- Shields a sealed ball bearing from coolant splash and mist that rise from the leak room below it, in a pump with a vertical shaft.
- Heights are from the shoulder under the bearing, up positive.
- Housing: 40.01 mm bore above the shoulder, 34 mm bore below it. The space beneath is free for 7 mm.
- Bearing: 17 x 40 x 12 mm, slid in from above. Its outer ring is to sit 0.5 mm above the shoulder, with this part between; its inner ring, 24.4 mm across, turns with its underside at the same height.
- Shaft: 16.8 mm where it passes, 3,450 rpm. Nothing may rub.
- The bearing presses down with 260 N.
- Water emulsion mist, up to 60 °C.
- Quantity: 20,000 a year, one in each pump.

The bearing itself can hold this shield, so it needs no fastener. Its rim is trapped between the outer ring and the shoulder, and 0.5 mm sheet gives the height asked for. The 260 N of thrust passes through about 290 mm² of rim, under 1 N/mm².

A flat disc would touch the turning inner ring, whose underside is level with the top of the sheet. The middle is therefore dished down by 1 mm, which leaves 1 mm free. The slope ends at 31.6 mm diameter, inside the 34 mm bore, so the rim still lies flat.

The centre hole is 17.4 mm, 0.3 mm clear of the shaft all round. The outside is 39.8 mm, so the disc can sit up to 0.1 mm off centre, and 0.2 mm of gap remains.

It is blanked, dished and pierced from 304, which won't rust in the mist. The hole comes last, so that dishing doesn't stretch it.

CAD program (build123d, mm):

```python
"""Baffle. Under the lower bearing's outer ring; it keeps splash and mist off the bearing's own seal."""

from build123d import *

BEARING_SHOULDER_D = 34
LOWER_BEARING = (17, 40, 12, 24.4)
BAFFLE_T, BAFFLE_DISH, BAFFLE_GAP = 0.5, 1, 0.3


def sheet_section(skin, radii, thickness):
    """The section of a formed sheet, which lies to the left of its skin line."""
    with BuildSketch() as section:
        with BuildLine():
            FilletPolyline(*skin, radius=radii)
            offset(amount=thickness, side=Side.LEFT)
        make_face()
    return section.sketch


def drawn(skin, radii, thickness):
    """A round pressing."""
    with BuildPart() as part:
        with BuildSketch(Plane.XZ):
            add(sheet_section(skin, radii, thickness))
        revolve(axis=Axis.Z)
    return part.part


BAFFLE_FORM = ([(LOWER_BEARING[0] / 2 - 0.1 + BAFFLE_GAP, -BAFFLE_DISH), (BEARING_SHOULDER_D / 2 - 3, -BAFFLE_DISH), (BEARING_SHOULDER_D / 2 - 1.5, 0),
                (LOWER_BEARING[1] / 2 - 0.1, 0)], [3 * BAFFLE_T, 2 * BAFFLE_T], BAFFLE_T)

result = drawn(*BAFFLE_FORM)
```
